The lower part of a cabinet door is filled with fixed horizontal slats that hide what is behind.

- The door's uprights are 315 mm apart. Each has a groove 6.2 wide and 18 deep, centred 10 mm behind the door's front face.
- The slats are glued into the grooves, between a rail below and a rail above. The rails' tenons, 17.5 long and at least 32 high, are glued into the same grooves.
- Slats repeat every 55 mm. They should space themselves, without jigs or separate slots.
- No light may pass between them.
- They stay behind the door's front face, and no further back than the rear side of the grooves.
- Humidity runs from 35 to 65%, and the wood moves up to 1.25% across its grain.
- The fronts carry saw marks up to 0.8 mm deep.
- A cabinet has 21 of these, so 42,000 are made a year.

At 42,000 a year the spacing has to be built into the slat. Each end has a tongue 17.5 long and exactly 55 high. The tongues stand on each other in the groove, and that sets the pitch.

The slat is acacia, 350 long and 61 wide, ripped to a bevel: 11 thick at the lower edge and 5 at the upper. The lowest 6 mm is cut away behind, so a lip hangs in front of the thin edge of the slat below and blocks the light. The thick edge lies 2 mm behind the door's face.

Swelling comes to 55 × 1.25% = 0.7 mm. Between the tongues the upper edge is therefore cut 1 mm lower, which leaves 5 mm of overlap. The tongues themselves have no such room. They are squeezed instead, and push on the rails. At a stiffness of about 1,000 MPa across the grain, 1.25% gives 12.5 MPa, or 1.3 kN on a tongue of 6 × 17.5 mm. The smallest rail tenon has 2 × 32 × 17.5 = 1,120 mm² of glue, so it bears 1.2 MPa, where a cross-grain glue joint in hardwood holds about 3. The frame stays shut. Tongues that were crushed a little may part in dry air, but the grooves hide that.

Solid wood takes the 0.8 mm scores, which would go through a thin veneer.

CAD program (CadQuery, mm):

```python
"""Slat. Its tongues stand on those below, so the stack sets the pitch and the height of the rail above it."""

from itertools import cycle
from math import hypot
import cadquery as cq

X = cq.Vector(1, 0, 0)
SIDES = -1, 1
PLAY = 0.5
CORNER_R = 4  # routed inside corners
TONGUE_T, GROOVE_D = 6, 18  # one tongue and groove for doors, ends and top
TONGUE_L = GROOVE_D - PLAY
SAW_DEPTH, SAW_REPEAT, SAW_AT = 0.8, 150, (5, 12, 33, 47, 52, 76, 98, 105, 129, 141)  # places within one repeat
SAW_SPANS = (0.1, 0.9), (0.4, 0.9), (0.1, 0.6), (0.2, 0.9), (0.1, 0.5)  # from and to, as shares of the face's width
WIDTH = 1499
OVERHANG = 26
POST_W = 76
LIP = 19
SPAN = WIDTH - 2 * (OVERHANG + POST_W)
BAY = (SPAN - 2 * LIP) / 3
GAP = 2
FRAME_W = 50
SLAT_PITCH = 55
DOOR_T = 20
SLAT_FRONT, SLAT_THIN, SLAT_LAP, SLAT_ROOM = 2, 5, 6, 1
CHEEK = (DOOR_T - TONGUE_T) / 2
FIELD_W = BAY - 2 * GAP - 2 * FRAME_W
SLAT_W, SLAT_BACK = SLAT_PITCH + SLAT_LAP, CHEEK + TONGUE_T


def block(x, y, z):
    """A block between three pairs of limits."""
    middle = tuple((a + b) / 2 for a, b in (x, y, z))
    return cq.Workplane(origin=middle).box(*(abs(b - a) for a, b in (x, y, z)))


def about(size, middle=0):
    return middle - size / 2, middle + size / 2


def saw_cut(length):
    """A vee along y that is deepest in its middle and runs out at both ends."""
    side = hypot(SAW_DEPTH, SAW_DEPTH)
    return (
        cq.Workplane()
        .wedge(side, length / 2, side, *[side / 2] * 4, centered=(True, False, True))
        .rotate((0, 0, 0), (0, 1, 0), 45)
        .mirror("XZ", union=True)
    )


def saw_marks(body, middle, grain, length, width, normal):
    """Scores the field of a show face that lies round this middle."""
    face = cq.Location(cq.Plane(middle, grain, normal))
    along = [start + x for start in range(0, int(length), SAW_REPEAT) for x in SAW_AT if start + x < length - SAW_AT[0]]
    cuts = [((a + b - 1) / 2 * width, saw_cut((b - a) * width).val()) for a, b in SAW_SPANS]
    for x, (y, vee) in zip(along, cycle(cuts)):
        body = body.cut(cq.Workplane(obj=vee.moved(face * cq.Location((x - length / 2, y, 0)))))
    return body


length = FIELD_W + 2 * TONGUE_L
foot = cq.Vector(0, SLAT_FRONT, 0)
head = cq.Vector(0, SLAT_BACK - SLAT_THIN, SLAT_W)

# The bevelled section of a whole slat
slat = (
    cq.Workplane("YZ")
    .polyline([(foot.y, foot.z), (SLAT_BACK, 0), (SLAT_BACK, SLAT_W), (head.y, head.z)])
    .close()
    .extrude(length / 2, both=True)
)
slat = slat.cut(block(about(length), (CHEEK, SLAT_BACK), (0, SLAT_LAP)))  # laps over the slat below

# between the tongues it has room to swell, under the next slat's lap
slat = slat.cut(
    cq.Workplane("XZ")
    .center(0, SLAT_W - SLAT_ROOM + CORNER_R)
    .slot2D(FIELD_W, 2 * CORNER_R)
    .extrude(-SLAT_BACK)
)
for s in SIDES:
    slat = slat.cut(block((s * FIELD_W / 2, s * length / 2), (0, CHEEK), (0, SLAT_W)))
slat = saw_marks(slat, (foot + head) / 2, X, FIELD_W, SLAT_W, X.cross(head - foot))

result = slat
```
